- Lower of two hub plates that hold a drone's eight arms; 20 a year.
- Datum: plate centre, arms at 0°, 45° and so on.
- Each arm root: four M5 screws, 70 mm apart radially and 26 mm across, centred 142 mm out. A lug 8 mm wide hangs from the root through the plate's plane, 170 to 180 mm out. Any arm must slide straight outward with the others in place.
- Midway between arms, an upright web that ties this plate to the upper one: two M5 screws here, 150 mm out and 27.7 mm either side.
- Four of those sixteen web points also take 650 N each on landing. Each arm lifts with 95 N, 1 m from the centre.
- Pressed-in fasteners with 4.2 mm shanks: four on a 146 mm circle from 22.5°, two at (±35, −60).
- Two 7.5 mm battery leads rise at x = ±18.
- Room: 175 mm radius between arms. At each arm, the root leaves a bed 40.6 mm wide that ends 184.3 mm out.

The plate has to be light, yet spread landing and arm loads among many screws. I take 2 mm 7075-T6 sheet, laser-cut, which needs no tool at 20 a year. The holes for pressed shanks are drilled, because they need a close size. At about 87 HRB this sheet is too hard for ordinary steel clinch fasteners, which take up to about 80 HRB and would not grip reliably. So all six are of hardened stainless steel, rated for sheet harder than 87 HRB, with the same 4.2 mm shanks.

A disc of 164 mm radius carries the web screws. Eight tongues, 40 mm wide, run out to 184 mm under the arm roots. Each tongue is forked by an 8.6 mm slot, open outward from 169.7 mm, so the lug can leave with its arm.

Windows between the arms leave spokes 48 mm wide, and smaller slots lighten each spoke between its screws. The 70 mm centre hole passes both battery leads with room for their bends.

The webs share a landing between both plates. I estimate 165 MPa at the 650 N landing, about a third of yield.

The model, in CadQuery:

```python
"""Lower plate."""

import math
import cadquery as cq

ARM_COUNT = 8
ARM_PITCH = 360 / ARM_COUNT
CLEAR = {2.5: 2.9, 3: 3.4, 4: 4.5, 5: 5.5, 6: 6.6}
CLINCH_D = 4.2  # shank of M3 clinch nuts and standoffs, of hardened stainless steel rated for sheet harder than 87 HRB
PLATE_T = 2
PLATE_R, TONGUE_W, TONGUE_END = 164, 40, 184
WINDOW_IN, WINDOW_OUT, WINDOW_R, WINDOW_SPOKE = 104, 142, 7, 48
SPOKE_WINDOW_L, SPOKE_WINDOW_W = 46, 20
POST_X, POST_SPAN, POST_GAP = 142, 70, 26
LUG_START = 170
LUG_W = 8
FIT = 0.3
FOOT_GRID = (166, 256)
DISTRIBUTOR_PCD = 146
BATTERY_WAY_D = 70
SWITCH_Y = -60
SWITCH_SCREW_GAP = 70
BETWEEN = ARM_PITCH / 2


def turned(point, angle):
    """A point turned about the origin."""
    (x, y), a = point, math.radians(angle)
    return (x * math.cos(a) - y * math.sin(a), x * math.sin(a) + y * math.cos(a))


def circle_of(diameter, count, start=0):
    """Points evenly spaced on a circle."""
    return [(diameter / 2 * math.cos(a), diameter / 2 * math.sin(a)) for a in (math.radians(start + 360 * k / count) for k in range(count))]


def grid_of(x_gap, y_gap, x=0):
    """The four corners of a rectangle."""
    return [(x + i * x_gap / 2, j * y_gap / 2) for i in (-1, 1) for j in (-1, 1)]


WEB_R, WEB_FOOT_X = (abs(v) / 2 for v in turned(FOOT_GRID, -3 * BETWEEN))
POSTS = grid_of(POST_SPAN, POST_GAP, POST_X)
WEB_FEET = [turned((WEB_R, s * WEB_FOOT_X), BETWEEN + k * ARM_PITCH) for k in range(ARM_COUNT) for s in (-1, 1)]
DISTRIBUTOR_SCREWS = circle_of(DISTRIBUTOR_PCD, 4, BETWEEN)
SWITCH_SCREWS = [(s * SWITCH_SCREW_GAP / 2, SWITCH_Y) for s in (-1, 1)]


def sector(inner, outer, spoke):
    """One of eight windows in a ring, between spokes of that width."""
    near, far = (x * math.tan(math.radians(BETWEEN)) - spoke / 2 / math.cos(math.radians(BETWEEN)) for x in (inner, outer))
    return (
        cq.Workplane("XY")
        .polyline([(inner, -near), (outer, -far), (outer, far), (inner, near)])
        .close()
        .extrude(PLATE_T)
        .edges("|Z")
        .fillet(WINDOW_R)
    )


def hub_plate():
    """An eight-spoked wheel with a tongue for each arm."""
    wheel = cq.Workplane("XY").circle(PLATE_R).extrude(PLATE_T)
    tongues = cq.Workplane("XY").rect(2 * TONGUE_END, TONGUE_W).extrude(PLATE_T).edges("|Z").fillet(3)
    for k in range(ARM_COUNT // 2):
        wheel = wheel.union(tongues.rotate((0, 0, 0), (0, 0, 1), k * ARM_PITCH))
    window = sector(WINDOW_IN, WINDOW_OUT, WINDOW_SPOKE)
    for k in range(ARM_COUNT):
        wheel = wheel.cut(window.rotate((0, 0, 0), (0, 0, 1), BETWEEN + k * ARM_PITCH))
    return (
        wheel
        .polarArray(POST_X, 0, 360, ARM_COUNT)
        .slot2D(SPOKE_WINDOW_L, SPOKE_WINDOW_W)
        .cutBlind(PLATE_T)
        .pushPoints([turned(p, k * ARM_PITCH) for k in range(ARM_COUNT) for p in POSTS])
        .circle(CLEAR[5] / 2)
        .cutBlind(PLATE_T)
    )


plate = (
    hub_plate()
    # each tongue is forked round the lug, so that one arm slides out with the others in place
    .polarArray(LUG_START - FIT + TONGUE_END / 2, 0, 360, ARM_COUNT)
    .rect(TONGUE_END, LUG_W + 2 * FIT)
    .cutBlind(PLATE_T)
    .pushPoints([(0, 0)])
    .circle(BATTERY_WAY_D / 2)
    .cutBlind(PLATE_T)
    .pushPoints(WEB_FEET)
    .circle(CLEAR[5] / 2)
    .cutBlind(PLATE_T)
    .pushPoints(DISTRIBUTOR_SCREWS + SWITCH_SCREWS)
    .circle(CLINCH_D / 2)
    .cutBlind(PLATE_T)
)

result = plate
```
